A folding stool's three braces meet at a collar that slides on a 25.4 mm chromed tube, and three of these segments, 150,000 a year, make up that collar. The braces are 3 mm thick and turn on rivets 28 mm from the tube's axis, 120° apart, each held between the ears of two neighbouring segments; the rivets have a 5 mm shoulder and a 4 mm tail that is rolled over the outside of one ear. Each brace pulls outward with up to 690 N, a lock screw with a 4 mm tip presses on the middle of one segment with about 2,000 N, and the collar sits between two plates 27 mm apart.

Sliding comes first: the saddle is formed to a 26.0 mm bore, 0.6 mm over the tube, which leaves room for plating and for scatter in the tube stock. The lock screw takes up that play when it is tightened.

Each ear's inner face stands 1.7 mm from the brace's middle plane. Two neighbours so make a 3.4 mm fork, and a 3 mm brace turns freely in it.

The two ears have different holes. One is 5.2 mm for the rivet's shoulder. The other is 4.1 mm for its tail, so the shoulder stops against that ear and rolling the tail can't squeeze the fork shut. Bearing at the tail is 345 / (4 × 2) = 43 MPa.

I stamp it from 2 mm S355 strip of cold-forming grade, with 2 mm inside bends. At 20 mm tall it fits between the plates with 7 mm to spare. The ears end in 9.5 mm corners, and the part is tumbled and chromed.

The part in CadQuery (millimetres):

```python
"""Lower segment. The ears of two neighbours make the fork for a brace."""

from math import asin, atan2, cos, hypot, radians, sin, sqrt
import cadquery as cq

TUBE_D = 25.4
COLLAR_H = 20
PIVOT_R = 28
SHEET_T, BEND_R, BEND_FLAT = 2, 2, 2.1
LOWER_EAR = (37.5, 9.5)
SLIDE_BORE = TUBE_D + 0.6  # room for the stock's scatter, and for plating
BAR_T = 3
PLAY = 0.2  # on each side of a riveted joint, kept by the rivet's shoulder
RIVET_HOLE = 5.2
TENON_HOLE = 4.1
FORK_GAP = BAR_T / 2 + PLAY


def segment_wall(bore, gap, reach, depth):
    """The corner points of one side of the sheet, from ear tip to ear tip, at a depth from its bore side."""
    centre = bore / 2 + SHEET_T + BEND_R
    distance, side = hypot(centre, BEND_FLAT), gap + SHEET_T + BEND_R
    lost = asin(side / distance) + atan2(BEND_FLAT, centre)
    bend_x = sqrt(distance**2 - side**2)
    bend_r = BEND_R + SHEET_T - depth
    saddle_r = bore / 2 + depth
    half = [
        (reach, gap + depth),
        (bend_x, gap + depth),
        (bend_x - bend_r * cos(lost), side - bend_r * sin(lost)),
        (saddle_r * cos(lost), saddle_r * sin(lost)),
    ]
    # the other half is mirrored about the line at 60 degrees
    c, s = cos(radians(120)), sin(radians(120))
    return half + [(x * c + y * s, x * s - y * c) for x, y in reversed(half)]


def collar_segment(bore, gap, far_hole, reach, corner):
    """A third of a collar: a saddle with an ear along +x and another 120 degrees on."""
    inner = segment_wall(bore, gap, reach, 0)
    outer = segment_wall(bore, gap, reach, SHEET_T)
    profile = cq.Workplane("XY").moveTo(*outer[0])
    for wall in (inner, outer[::-1]):
        profile = profile.lineTo(*wall[0]).lineTo(*wall[1])
        for arc_end, flat_end in zip(wall[2::2], wall[3::2]):
            profile = profile.tangentArcPoint(arc_end, relative=False).lineTo(*flat_end)
    segment = profile.close().extrude(COLLAR_H / 2, both=True)

    segment = (
        segment.edges("#Z")
        .filter(lambda e: hypot(e.Center().x, e.Center().y) > reach)
        .fillet(corner)
    )

    for angle, d in ((0, RIVET_HOLE), (120, far_hole)):
        hole = (
            cq.Workplane("XZ")
            .center(PIVOT_R, 0)
            .circle(d / 2)
            .extrude(gap + SHEET_T, both=True)
            .rotate((0, 0, 0), (0, 0, 1), angle)
        )
        segment = segment.cut(hole)
    return segment


result = collar_segment(SLIDE_BORE, FORK_GAP, TENON_HOLE, *LOWER_EAR)
```
